Gas leaves the cartridge of a camping stove through a short tube that pushes open the cartridge's plug. Zero is the lip of the cartridge's boss with the stove fully home; heights go up into the stove.

- Cartridge: a gasket at the lip seals on a 3.1 mm spigot. The plug starts to open at -1.85 and is fully open at -3.5.
- Stove: a brass cylinder with a 3 mm bore on the axis, starting at 2.3 in the roof of a recess and running up 15.6 mm.
- A flat rubber ring with a 5.5 mm hole fills that recess from 0 to 2.3, round the tube.
- The tube must not be pushed back by the plug, and gas must pass even if the plug covers its end.
- Flow feeds a 0.2 mm jet, at up to 8 bar.
- 200,000 a year.

The gasket wants a smooth, exact 3.1 mm, so the tube is turned from free-cutting brass. It reaches 3.6 mm below the lip, 0.1 past the point where the plug is fully open. A short taper at the tip leads it into the gasket without cutting it.

The plug bears on the tip, so an 0.8 mm hole crosses the tube 2.4 mm below the lip and lets gas in from the sides. A 1.2 mm bore carries it up; that is 36 times the jet's area, so the tube does not throttle the flame.

The upper shank is 3.02 mm, knurled and pressed 5.1 mm into the cylinder's 3 mm bore. Below it a 3.6 mm collar lands on the recess's roof. It sets the depth and takes the plug's push, so the press fit does not have to. The collar leaves 0.95 mm all round to the rubber ring.

CAD program (FreeCAD, mm):

```python
"""Push tube. Enters the cartridge's own gasket, then opens its plug; its shank is knurled and pressed in up to the collar.
Z points up into the stove; the lip of the cartridge's boss, zero in the brief, is at Z = 9.6 here"""

import FreeCAD as App
import Part
from FreeCAD import Vector

valve_lip_z = 9.6
valve_stroke = 3.6
seal_t = 3
seal_squeeze = 0.7
recess_z = valve_lip_z - seal_squeeze + seal_t
push_d, push_shank, push_collar_d, push_bore, push_z, push_top = 3.1, 3, 3.6, 1.2, valve_lip_z - valve_stroke, 17
push_way, push_hole, push_hole_z = 1.5, 0.8, 7.2
collar_z, push_r = recess_z - seal_t + 1, push_shank / 2 + 0.01
push_profile = [(push_r - 0.15, push_top), (push_r, push_top - 0.5), (push_r, recess_z), (push_collar_d / 2, recess_z),
                (push_collar_d / 2, collar_z), (push_d / 2, collar_z), (push_d / 2, push_z + 0.6), (push_d / 2 - 0.3, push_z)]

points = [*push_profile, (push_bore / 2, push_z), (push_bore / 2, recess_z), (push_way / 2, recess_z), (push_way / 2, push_top)]
outline = Part.makePolygon([Vector(x, 0, z) for x, z in points + points[:1]])
tube = Part.Face(outline).revolve(Vector(0, 0, 0), Vector(0, 0, 1), 360)
cross_hole = Part.makeCylinder(push_hole / 2, 2 * push_d, Vector(-push_d, 0, push_hole_z), Vector(1, 0, 0))

result = tube.cut(cross_hole)
Part.show(result)
```
